- Two of these close the gap round a robot's forearm joint. They hide the screws there and must come off without tools to reach them.
- Datum: the shoulder on the elbow, z = 0, forearm toward +z.
- Elbow, which holds the ring: 110 mm outside up to z 0, a 103 mm land from z 0 to 8, then 95 mm to z 14. On two opposite sides the land has slots 6 mm wide, 8 mm long and 3.5 mm deep.
- Turning inside: the forearm's root, 94 mm across from z 15 to 50. Its screw heads reach a radius of 48 mm near z 38.
- The forearm's skin starts at z 50, 100 mm across. The outside should run flush from elbow to forearm.
- No load beyond handling; coloured green. 4,000 a year.

A closed ring could not come off once the forearm is on, so the cover is split into two equal halves from one mould. PC-ABS is tough enough to snap, and its colour goes right through.

Only the first 8 mm sits on the elbow's land. At each end of the half, a 0.7 mm barb drops into half a slot. To pass the land, the ends spread by up to 1.5 mm in all. That strains the plastic by 1.5 × 3.9 / (π × 52²) = 0.07%, so it can be opened many times.

Beyond the land, the inside tapers from 101 to 96 mm across. This clears the screw heads by about 0.8 mm and the turning root by 1 mm at the far end. The half is 49.5 mm long and stops 0.5 mm short of the forearm's skin.

The barbs alone wouldn't keep that 0.5 mm gap. The slots are open at z 8, so the barbs could slide along them until the ring rubs on the turning forearm. So each half has three ribs inside, one at the middle of its arc and one next to each barb: each 20 mm long, from z 3 to 5, and reaching 0.7 mm below the land's surface. On the middle one alone, the half could tilt until its ends rub. The elbow's designer is asked for a groove for them all the way round the land, 1 mm deep, from z 2.7 to 5.2. Without it the halves can't close. It leaves the ribs at least 0.2 mm on each side, so that ±0.1 mm on each part can't keep them out. The ring can then move only 0.2 mm toward the forearm, which leaves 0.3 mm of the gap. At the worst of these tolerances it moves 0.4 mm, which leaves 0.1 mm.

Outside, it falls from 110 to 100 mm. Outside and inside both narrow the same way, so the mould opens along the axis without slides; only the ribs need lifters in the core. Walls run from 2 to 3.6 mm, and to 3.9 mm at the ribs and 4.2 mm at the barbs.

The part in build123d (millimetres):

```python
"""Forearm ring half. One of two halves; a barb at each edge snaps into a slot of the elbow, and three ribs in a groove of its land keep the half off the forearm."""

from types import SimpleNamespace as Sizes
from build123d import *

ARM_OFFSET = 200  # the upper arm lies this far beside J1
SEAM_J1 = 162
SEAM_J2 = 95
SEAM_J6 = 101
SEAM_GAP = 1
RING_J1, RING_J4, RING_J4_END, RING_J6 = 128, 108, 158, 82  # where the green rings begin and end
SEAL_W = 5
SEAL_STEP = 0.5
WEAR_T = 1
SEAL_LEAD = 0.7
SHOULDER = Sizes(ball=77, full=2.7, blend=26, wall=7, tube=[(0, 77), (138, 76.5)], barrel=[(0, 77), (ARM_OFFSET - SEAM_J2 - SEAM_GAP, 77)],
                 slant=45, cut=0.5, screws=[(-92, 0), (92, 0), (-62, 51), (62, 51)], earth=(0, 66))
LIP_J1, LIP_J4, LIP_J6, LIP_J4_L = 73, 51.5, 42.5, 8  # radii that the rings sit on
SLEEVE_R = 47
SNAP_W = 6
BARB = 0.7
RIBS, RIB_ARC, RIB_Z = (17, 90, 163), 22.5, (3, 5)  # the ribs' middles and length in degrees, and their lower and upper face; the elbow's groove runs from z 2.7 to 5.2, 1 deep
EDGE = 0.4
BOND = 0.03
SEAT_PLAY = 0.03
SPIGOT = 3
SPRING_GAP = 1
CHIP_H = 0.9
AIR_GAP = 0.4
TRACK_L = 6
TRACK_SCREW_IN = 2.3
TRACK_SET = 0.5
BOARD_T = 1.6


def kit(**sizes):
    """What the drives with one size of shaft share, with the heights of the motor's encoder hub over its tracks worked out."""
    k = Sizes(**sizes)
    shield = k.post - CHIP_H - AIR_GAP
    k.hub_back, k.hub_end = shield - k.brake_l - TRACK_SET - 0.2, shield - 12
    k.tail = k.hub_back - 2 * TRACK_SCREW_IN
    k.steady_z = k.tail - TRACK_SET - 0.2 - k.steady.bearing_w
    return k


LARGE = kit(name="Large", journal=15, bore=12, bearing="6806", bearing_r=21, bearing_w=7, shoulder=16.5, lip=19, seal_r=20, seal_w=4, nose=13, nose_seal_r=17, nose_seal_w=4,
            tube=(9.5, 11), tube_seat=10.75, brake_l=17, brake_screw=25, pole_pairs=64, tracks=(22.5, 26.1), track_bore=18, track_r=27.5,
            steady=Sizes(bearing="6705", journal=12.5, bearing_r=16, bearing_w=4), post=25, post_r=41.5, board_r=46, board_hole=18.5, lean=15)
LARGE_BRAKE = Sizes(name="Large brake", kit=LARGE, r=37, screw_r=33.5, holds=3.5, watts=7, grams=(370, 55))


def drive_size(**sizes):
    """One size of drive, with the heights of its stack worked out."""
    j = Sizes(**{"motor_size": sizes["name"], **sizes})
    j.ring_z = j.flange_t + j.brim_t
    j.ring_top = j.ring_z + j.ring_w
    j.spline_z = j.ring_top + 1
    j.sensor_z = j.spline_z + j.spline_t
    j.out_z = j.sensor_z + j.hat_h
    j.back_z = j.out_z + j.floor_t
    j.seal_z = j.kit.bearing_w + SPRING_GAP + 2
    j.hub_z = j.seal_z + j.kit.seal_w
    j.seat_r, j.body_r, j.stack_z = j.r + SEAT_PLAY, j.stator_r + 7, -1 - j.winding
    j.ledge_r, j.tower_r, j.shield_screw_r = j.body_r + 1.5, j.body_r - 3.6, j.body_r - 3.5
    j.rear_z = j.stack_z - j.stack - j.winding - 1 - SPIGOT
    j.shield_z = j.rear_z - j.shield_t
    j.brake_z, j.board_z = j.shield_z - j.kit.brake_l, j.shield_z - j.kit.post
    j.track_z, j.outer_track_z = j.board_z + CHIP_H + AIR_GAP, j.board_z - BOARD_T - CHIP_H - AIR_GAP
    j.tail_z, j.stop_z, j.tube_z = j.track_z + j.kit.tail, j.track_z + j.kit.hub_end + TRACK_SET, j.outer_track_z - TRACK_L - 0.6
    j.crown_z, j.boss_z, j.boss_r = j.out_z - j.crown_t, j.out_z + SPIGOT, j.kit.tube[1] + 1.2
    j.nose_z = j.crown_z + j.kit.nose_seal_w
    j.land_r, j.seam_r = j.r - SEAL_W - WEAR_T, j.r + SEAL_STEP
    return j


SIZE_32 = drive_size(name="32", kit=LARGE, brake=LARGE_BRAKE, ratio=120, r=71, mount_r=66, screw=5, count=12, mount_l=40, keep_l=30, ledge_t=14, flange_t=8, brim_t=4, ring_w=20, race_r=58,
                     cup_r=40, spline_r=55, spline_t=14, sensor_count=12, sensor_screw_r=50, sensor_screw_l=30, hat_brim=5, hat_r=44, hat_h=24, crown_t=9,
                     link_r=36, link_screw=6, link_count=12, link_l=20, floor_t=12, stator_r=50, gap_r=35, stack=19, winding=6, shield_t=7,
                     motor=3.2, rpm=2500, rated=270, peak=450, speed=120, amps=2.9, gear_grams=(220, 380, 430), race_grams=(770, 760), motor_grams=(770, 370))


def block(x, y, z, at=Location(), mode=Mode.ADD):
    with Locations(at * Pos(sum(x) / 2, sum(y) / 2, sum(z) / 2)):
        Box(*(abs(b - a) for a, b in (x, y, z)), mode=mode)


def ring_sizes(name):
    """A green ring from its wide end: length, outside radii at both ends and half way, and its inside as (radius, z)."""
    if name == "base":
        # It is of aluminium and carries the seal of J1. The ground ring of the bearing centres it while its bond sets, and the drive passes through it
        j, length, step = SIZE_32, SEAM_J1 - RING_J1, SHOULDER.tube[-1][0] - RING_J1 + 0.3
        return length, (76.5, 75.4, 73), [(LIP_J1 + BOND + EDGE, 0), (LIP_J1 + BOND, EDGE), (LIP_J1 + BOND, step), (j.seat_r + EDGE, step), (j.seat_r, step + EDGE),
                                          (j.seat_r, length - SEAL_W), (j.seam_r, length - SEAL_W), (j.seam_r, length - SEAL_LEAD), (j.seam_r + EDGE, length)]
    if name == "wrist":
        length = SEAM_J6 - RING_J6
        return length, (45.5, 44.8, 44.3), [(LIP_J6 + 0.25, 0), (LIP_J6 + 0.05, length)]
    length, step = RING_J4_END - RING_J4 - 0.5, LIP_J4_L + 0.3
    return length, (55, 52.4, 50), [(LIP_J4 + 0.15, 0), (LIP_J4, step), (LIP_J4 - 1, step), (SLEEVE_R + 1, length)]


def ring_body(name):
    length, (wide, middle, narrow), inside = ring_sizes(name)
    with BuildSketch(Plane.XZ, mode=Mode.PRIVATE) as sketch:
        with BuildLine():
            ThreePointArc((wide, 0), (middle, length / 2), (narrow, length))
            Polyline((wide, 0), *inside, (narrow, length))
        make_face()
    revolve(sketch.sketch, Axis.Z)


with BuildPart() as part:
    ring_body("forearm")
    for side in (1, -1):
        turn = Rot(0, 0, 90 - 90 * side)
        foot, top = (Wire.make_polygon([(x, side * y, z) for x, y in ((LIP_J4 - BARB - more, -1), (LIP_J4 + 1, -1), (LIP_J4 + 1, SNAP_W / 2 - 0.25 + more), (LIP_J4 - BARB - more, SNAP_W / 2 - 0.25 + more))])
                     for z, more in ((0, 0), (LIP_J4_L + 0.5, 0.15)))
        add(turn * Solid.make_loft([foot, top], ruled=True))
    low, high = RIB_Z
    rib = Face(Wire.make_polygon([(LIP_J4 - BARB, 0, low), (LIP_J4 + 1, 0, low), (LIP_J4 + 1, 0, high), (LIP_J4 - BARB, 0, high)]))
    for middle in RIBS:
        add(Rot(0, 0, middle - RIB_ARC / 2) * Solid.revolve(rib, RIB_ARC, Axis.Z))
    block((-60, 60), (-60, 0), (-5, 60), Pos(0, 0.05, 0) * Rot(-0.5, 0, 0), Mode.SUBTRACT)

result = part.part
```
